Two hose couplings must be carried on the front of a cold plate. Datum: seal face, midway between the ports and level with them; x right, y up, z outward, in mm.

- Cover: flat face from y = −8.5 to 4.5, 72 wide, its upper edge broken by 0.4. Coolant holes of 4.5 at x = ±16.5, each with a 5 x 1 O-ring in a 7 mm gland; M2.5 threads at (±5.3, 1.5).
- Couplings at x = ±16.5: M12 x 0.75 stubs reaching back to z = 1. Their 14.9 flanges seat at z = 9, over 12 x 1 O-rings. Their 14.8 sleeves slide back to z = 10.
- A tie sheet rests at y = 1.5 each side, its M3 screw at x = ±27.3, z = 3.5, entering 4.5.
- Drip trays below reach up to y = −9.5.
- 100 N down on a coupling, at z = 30. PG25 at 3 bar, no aluminium.
- The right port is the return and must be marked.
- 2,000 a year.

Stainless flat bar suits the coolant and gives the fine threads a hard metal. It is milled from front, rear and wings.

The seal face is a neck 6.5 deep, kept within the cover's height, and in front of it a plate 54 wide and 5 thick brings the outer face to z = 11.5. Each port gets a 15.1 well down to the flange's seat, a 14.2 gland 0.8 deep for a 20% squeeze, the thread, and a 5 mm way through a 0.9 floor.

The neck's top is at y = 4.5, but the port's core has a radius of 5.6 and would break out there. Round bosses of radius 6.8 run back to the seal face and close it.

The 100 N load makes 3,000 N·mm at the seal face. About the neck's lower edge, 9 below the screws, that is 167 N for each M2.5. Low wings take the tie screws, and a small dimple marks the return.

CAD program (OpenSCAD, mm):

```openscad
// Port block.

$fn = 96;
eps = 0.01;

CHIP_H = 4.3;
PAD_T = 0.2;
BASE_T = 5;
COVER_L = 78;
EDGE = 0.4;
BLEND = 1;
M3 = 3;
M3_CORE = 2.5;
M25_CLEAR = 2.9;
GLAND_H = 0.8;

PORT_X = 16.5;
PORT_H = 8.5;
BOLT_X = 5.3;
BOLT_UP = 1.5;

BLOCK_W = 54;
BLOCK_H = 17;
BLOCK_D = 11.5;
BLOCK_T = 5;
BLOCK_R = 4.5;
CROWN_X = 15;
CROWN_RAMP = 2;
CROWN_H = 0.6;

PANEL_TOP = 7;
PANEL_D = 0.5;
PANEL_R = 1.1;
LAND_R = 8.6;
MARK_AT = [24.6, 4.8];
MARK_D = 1.2;

BEZEL_D = 16.6;
BEZEL_H = 0.8;
WELL_D = 15.1;

BOSS_R = 6.8;
NECK_X = 22.8;
NECK_TOP = 4.5;
NECK_BOTTOM = -7.5;
NECK_R = 1.6;
WING_X = 30;

TIE_TAP = 5.5;
TIE_DRILL = 7;
PORT_M = 12;
PORT_CORE = 11.25;
WELL_H = 2.5;
PORT_TAP = 9.4;
PORT_DEPTH = 10.6;
PORT_GLAND_D = 14.2;
WAY_D = 5;
TIE_X = 27.3;
TIE_Y = -42.5;
POST_H = 7.5;
LUG_T = 2.5;

HALF_L = COVER_L / 2;
NECK_D = BLOCK_D - BLOCK_T;
Z_BASE = CHIP_H + PAD_T;
Z_SPLIT = Z_BASE + BASE_T;
Z_PORT = Z_SPLIT + PORT_H;
Z_FRAME = Z_SPLIT + POST_H + LUG_T;
WING_TOP = Z_FRAME - Z_PORT;
SIDES = [-1, 1];
PORTS = [for (i = SIDES) [i * PORT_X, 0]];
BOLTS = [for (i = SIDES) [i * BOLT_X, BOLT_UP]];

half = BLOCK_H / 2;
crown = BLOCK_H / 2 + CROWN_H;

function both_sides(right) =
    concat(right, [for (i = [len(right) - 1 : -1 : 0]) [-right[i][0], right[i][1]]]);

module at(points) {
    for (p = points) translate(p) children();
}

// sinks a hole from z = 0
module bore(d, depth) {
    translate([0, 0, -depth]) cylinder(d = d, h = depth + eps);
}

// upright corner post with a chamfered top
module corner(r) {
    cylinder(r = r, h = BLOCK_T - EDGE);
    cylinder(r = r - EDGE, h = BLOCK_T);
}

// the dip between the crowns, flared at the top for the chamfer
module dip() {
    module profile() {
        polygon(both_sides([
            [CROWN_X + CROWN_RAMP, crown + CROWN_H],
            [CROWN_X - CROWN_RAMP, half]
        ]));
    }

    translate([0, 0, -eps])
        linear_extrude(BLOCK_T + 2 * eps) profile();
    hull() {
        translate([0, 0, BLOCK_T - EDGE])
            linear_extrude(eps) profile();
        translate([0, 0, BLOCK_T + eps])
            linear_extrude(eps) offset(delta = EDGE + eps) profile();
    }
}

module plate() {
    translate([0, 0, NECK_D])
        difference() {
            hull()
                for (i = SIDES) {
                    translate([i * (BLOCK_W / 2 - BLOCK_R), crown - BLOCK_R]) corner(BLOCK_R);
                    translate([i * (BLOCK_W / 2 - BLEND), BLEND - crown]) corner(BLEND);
                }
            dip();
        }
}

module panel() {
    translate([0, 0, BLOCK_D - PANEL_D])
        linear_extrude(PANEL_D + eps)
            intersection() {
                translate([-PORT_X, -BLOCK_H]) square([2 * PORT_X, BLOCK_H + PANEL_TOP]);
                offset(r = PANEL_R) offset(delta = -PANEL_R)
                    difference() {
                        translate([-WING_X, -BLOCK_H]) square([2 * WING_X, BLOCK_H + PANEL_TOP]);
                        at(PORTS) circle(r = LAND_R);
                    }
            }
}

module neck() {
    linear_extrude(NECK_D)
        offset(r = -NECK_R) offset(delta = NECK_R)
            polygon(both_sides([
                [WING_X, NECK_BOTTOM],
                [WING_X, WING_TOP],
                [NECK_X, WING_TOP],
                [NECK_X, NECK_TOP]
            ]));
}

module bezel() {
    translate([0, 0, BLOCK_D - eps])
        cylinder(d = BEZEL_D, h = BEZEL_H - EDGE + eps);
    translate([0, 0, BLOCK_D + BEZEL_H - EDGE])
        cylinder(d1 = BEZEL_D, d2 = BEZEL_D - 2 * EDGE, h = EDGE);
}

module port() {
    // the sleeves slide back into these wells
    translate([0, 0, BLOCK_D - WELL_H])
        cylinder(d = WELL_D, h = WELL_H + BEZEL_H + eps);
    translate([0, 0, BLOCK_D]) {
        bore(PORT_GLAND_D, WELL_H + GLAND_H);
        bore(PORT_M, PORT_TAP);
        bore(PORT_CORE, PORT_DEPTH);
        bore(WAY_D, BLOCK_D + eps);
    }
}

difference() {
    union() {
        difference() {
            plate();
            panel();
        }
        neck();
        // the bosses run to the seal face and close the ports' floors
        at(PORTS) cylinder(r = BOSS_R, h = NECK_D + eps);
        at(PORTS) bezel();
    }

    at(PORTS) port();

    translate([0, 0, BLOCK_D]) {
        at(BOLTS) bore(M25_CLEAR, BLOCK_D + eps);
        at([MARK_AT]) bore(MARK_D, PANEL_D);  // marks the return port
    }

    for (i = SIDES)
        translate([i * TIE_X, WING_TOP, -HALF_L - TIE_Y])
            rotate([-90, 0, 0]) {
                bore(M3, TIE_TAP);
                bore(M3_CORE, TIE_DRILL);
            }
}
```
